Design the arm that links a small wing servo to its pushrod. It goes on a steel spline of 25 teeth, 3.9 mm over the tips and 3.45 mm at the roots, which ends 3.6 mm ahead of the case's front face. An M2 x 4 pan-head screw, head 4 mm wide and 1.6 mm high, threads into the spline's end. Screw and arm together may stand no more than 7 mm ahead of the case.

The pushrod is 1 mm wire. Its normal setting is 17.5 mm from the axis, and pilots want shorter ones down to about 10 mm. The arm swings 60 degrees each way without touching the case.

The servo stalls at 0.22 N m: 13 N at the normal setting and 22 N at 10 mm with the arm upright, twice that at the ends of travel. Pilots fit it by hand, with no play allowed on the spline. Expect -10 to 60 °C, and 20,000 pieces a year.

Fitting by hand without play calls for a material that gives slightly, so the horn is injection-moulded in PA6 with its spline 0.03 mm tight. A cone at the mouth starts it on the teeth. The spline is 3.1 mm deep, and stall torque loads its flanks with only about 8 MPa.

The hub is 6.9 mm across and 4.5 mm deep, and starts 0.5 mm clear of the case. The screw head sits in a 0.6 mm recess, which brings its top to 6.0 mm ahead of the case.

The arm is 1.8 mm thick and tapers from the hub to 4.2 mm at the tip. At the hub's edge 13 N on a 14 mm lever gives about 15 MPa. Four 1 mm holes sit at 9.4, 12.1, 14.8 and 17.5 mm; they have no play on the wire and may need easing. The mould parts at the arm's rear face, with 1 degree of draft either way.

The model, in CadQuery:

```python
"""Horn. Its origin is the rear face of the hub; the arm points to +y, and z away from the case.

SPLINE_END_Y, HUB_Y and HORN_FACE_Y are not along the arm: they count from the case's front face, minus being ahead of it.
"""

import math
import cadquery as cq

FLARE = 0.12
SPLINE_TEETH = 25
SPLINE_D = 3.9
SPLINE_ROOT_D = 3.45
SPLINE_END_Y = -3.6
HUB_D, HUB_Y, HORN_FACE_Y = 6.9, -0.5, -5
ARM_T, ARM_REACH, ARM_TIP_D, HORN_EDGE_R = 1.8, 19.6, 4.2, 0.3
ROD_HOLE, ROD_FIRST, ROD_PITCH, ROD_HOLES = 1, 9.4, 2.7, 4
HEAD_RECESS_D, HEAD_RECESS = 4.4, 0.6
HORN_HOLE, SPLINE_PRESS, SPLINE_LEAD_IN, HORN_DRAFT = 2.2, 0.03, 0.45, 1  # a finger pushes it onto the spline


def polar(r, degrees):
    return r * math.cos(math.radians(degrees)), r * math.sin(math.radians(degrees))


def spline_outline(play=0.0):
    step = 360 / SPLINE_TEETH
    tooth = [(SPLINE_ROOT_D, -0.37), (SPLINE_D, -0.13), (SPLINE_D, 0.13), (SPLINE_ROOT_D, 0.37)]  # diameter, share of a pitch
    points = [polar((d + play) / 2, (k + share) * step) for k in range(SPLINE_TEETH) for d, share in tooth]
    return cq.Workplane("XY").polyline(points).close()


top = HUB_Y - HORN_FACE_Y
tip_y = ARM_REACH - ARM_TIP_D / 2
lean = math.degrees(math.asin((HUB_D - ARM_TIP_D) / 2 / tip_y))
(x0, y0), (x1, y1) = polar(HUB_D / 2, lean), polar(ARM_TIP_D / 2, lean)

arm = (
    cq.Workplane("XY", origin=(0, 0, top - ARM_T))
    .moveTo(-x0, y0)
    .threePointArc((0, -HUB_D / 2), (x0, y0))
    .lineTo(x1, tip_y + y1)
    .threePointArc((0, ARM_REACH), (-x1, tip_y + y1))
    .close()
    .extrude(ARM_T, taper=HORN_DRAFT)
    .faces(">Z")
    .edges()
    .fillet(HORN_EDGE_R)
)
hub = cq.Solid.makeCone(HUB_D / 2 - (top - ARM_T) * math.tan(math.radians(HORN_DRAFT)), HUB_D / 2, top - ARM_T)
lead_in = cq.Solid.makeCone(SPLINE_D / 2 + FLARE, SPLINE_D / 2 + FLARE - SPLINE_LEAD_IN, SPLINE_LEAD_IN)

horn = (
    arm.union(cq.Workplane(obj=hub))
    .cut(spline_outline(-SPLINE_PRESS).extrude(HUB_Y - SPLINE_END_Y))
    .cut(cq.Workplane(obj=lead_in))
    .copyWorkplane(cq.Workplane("XY", origin=(0, 0, top)))
    .pushPoints([(0, 0)])
    .cboreHole(HORN_HOLE, HEAD_RECESS_D, HEAD_RECESS)
    .pushPoints([(0, ROD_FIRST + k * ROD_PITCH) for k in range(ROD_HOLES)])
    .hole(ROD_HOLE)
)

result = horn
```
